A lamp's shoulder joint is squeezed by a spring stack on an M8 bolt, with 670 N. The stack stands on a thin aluminium cup, whose roof is only 3.5 mm thick. We need a part between the two that takes the load further out towards the cup's wall.

Measure from the floor of the cup's outer dish. The floor is flat out to 24 mm diameter, then rises evenly by 2 mm to 53 mm diameter. In its middle is a square hole of 8.3 mm for the bolt. On top of your part lies a bronze thrust washer, 20 mm across and 1 mm thick, which needs a flat seat. The bolt has 2 mm of thread to spare for your part's thickness. The protective earth of the lamp's arm passes between the cup and the bolt through your part and the thrust washer, so your part must conduct and stay free of paint.

The part is in plain view, in a dry workshop. One goes in each lamp, 3,000 a year.

The part has to follow the dish, or it would touch only at an edge. So it is a shallow pan: flat out to 24 mm diameter, then rising at the dish's own slope to 38 mm, where the rim stands about 1 mm higher. That ends 9 mm further out all round than the thrust washer, over the sloping part of the roof.

It takes only part of the load out there. The pan rests on the flat floor too, and 1.5 mm of steel has about a quarter of the bending stiffness of 3.5 mm of aluminium (3 × (1.5/3.5)³ = 0.24), so most of the 670 N still goes down under the thrust washer. The roof can bear that. Reckoned as a flat disc, held at 26.5 mm radius and loaded at 10 mm, it sees about 41 MPa, and about twice that beside the hole, where die-cast aluminium yields at some 160 MPa.

Still, you asked for the load further out, and the part as drawn misses that. It must stand on its rim alone. Pressed 0.3 mm shallower than the dish, it clears the flat floor and takes all 670 N out to 38 mm diameter. It then takes up 1.8 mm of the bolt, still inside the 2 mm. Touching only at its edge does no harm there, at less than 6 N per millimetre of rim (670 / (π × 38) = 5.6). Reckoned as a flat disc, held at 19 mm radius and loaded at 10 mm, the pan sinks about 0.15 mm at its hole, so it stays clear of the floor, but it sees about 330 MPa there. That is too much for DC01, so the steel must change too, to S500MC, which yields at 500 MPa.

It is 1.5 mm thick, inside the 2 mm that the bolt can spare. The flat middle gives the 20 mm thrust washer its full seat. The hole is 9 mm, which clears the M8 bolt.

The part as drawn is of DC01, a soft sheet steel that takes the dishing easily; the shallower pan needs the S500MC. The round blank is laser-cut with its hole, dished in a simple press tool, tumbled and zinc plated, since it is handled and stays in view. The bare zinc also carries the earth.

The part in CadQuery (millimetres):

```python
"""Pressure washer."""

import cadquery as cq

LARGE_R = 31
EDGE = 4
DISH_R = 12
DISH_DEPTH = 2
PRESSURE_D = 38
PRESSURE_T = 1.5
PRESSURE_HOLE = 9


def pressure_face(d, lift=0):
    """Corners (diameter, height) of the cup's dish, from the edge of its flat floor out to the diameter d, raised by lift."""
    slope = DISH_DEPTH / (LARGE_R - EDGE - 0.5 - DISH_R)
    return [(2 * DISH_R, lift), (d, lift + (d / 2 - DISH_R) * slope)]


profile = [(PRESSURE_HOLE, 0), *pressure_face(PRESSURE_D), *pressure_face(PRESSURE_D, PRESSURE_T)[::-1], (PRESSURE_HOLE, PRESSURE_T)]

result = (
    cq.Workplane("XZ")
    .polyline([(d / 2, z) for d, z in profile])
    .close()
    .revolve(360, (0, 0, 0), (0, 1, 0))
)
```
